- Function: the 10 kV coil of one phase in an oil-filled 630 kVA transformer. It carries 21 A continuously, and about 380 A for 2 s in a fault.
- The low-voltage coil inside it has 23 turns at 231 V. The ratio must be adjustable by ±5% in steps of 2.5%.
- Datum: the coil's axis. A round barrier, 141 mm in radius, stands inside. Towards +x it bulges to a flat, 60 mm wide, at x 153, over the inner coil's lead bars. 4 mm of oil must remain all round it.
- Barriers between the phases stand at y ±193, also behind 4 mm of oil.
- The inner barrier is 520 mm high and must stand 25 mm beyond the winding at both ends.
- All leads rise at -x.
- About 16 kN presses both coils endwise.
- Cooling is by natural oil flow alone.
- 1,800 a year.

The ratio sets the turns: 10,000/231 x 23 = 996 on the middle tap. Steps of 25 turns are 2.5% each, so the full winding has 1,046.

The conductor is enamelled aluminium strip, 5 x 2.36 mm, at 21/11.8 = 1.8 A/mm². Copper of the same resistance would weigh twice as much and cost far more per kilogram. The strip is wound in layers on resin-patterned paper and baked, which bonds the turns against fault forces.

The layers form two groups, 16 and 24 mm thick, with a 4 mm oil duct between them, because heat from the middle of a solid 40 mm would have a long way out. Pressboard sticks, laid in as the coil is wound, hold the duct open. It is left out for 70 mm at -x, under the tap leads, where the strip crosses from one group to the other; the heat of that short stretch runs along the aluminium to the duct on either side. 

The radii run from 145 to 189 mm, which keeps 4 mm of oil on either side. Towards +x every turn bulges by 12 mm to follow the barrier over the lead bars. The height of 470 mm leaves the barrier its 25 mm at each end.

The part in OpenSCAD (millimetres):

```openscad
// HV winding. Layers of enamelled strip; the taps leave 1046, 1021, 996, 971 or 946 turns in circuit.

$fn = 360;

coil_height = 520;
end_ring_t = 25;
duct = 4;
hv_inner_r = 145;
hv_duct_r = 161;
hv_outer_r = 189;
bar_width = 60;
bar_t = 8;
flank_angle = 42;
hv_bulge = 2 * bar_t - duct;
hv_crossover = 70;
hv_height = coil_height - 2 * end_ring_t;

// A turn leaves its circle along two straight flanks, and lies flat for the width of the lead bars.
module turn_outline(r, bulge) {
    nose = r + bulge;
    corner = (r - nose * cos(flank_angle)) / sin(flank_angle);
    corner_r = (corner - bar_width / 2) / tan(flank_angle / 2);
    hull() {
        circle(r);
        for (side = [-1, 1])
            translate([nose - corner_r, side * bar_width / 2])
                circle(corner_r);
    }
}

module layers(inner, outer, bulge) {
    difference() {
        turn_outline(outer, bulge);
        turn_outline(inner, bulge);
    }
}

linear_extrude(hv_height) {
    layers(hv_inner_r, hv_duct_r, hv_bulge);
    layers(hv_duct_r + duct, hv_outer_r, hv_bulge);
    translate([-hv_duct_r, 0])
        square([4 * duct, hv_crossover], center = true);
}
```
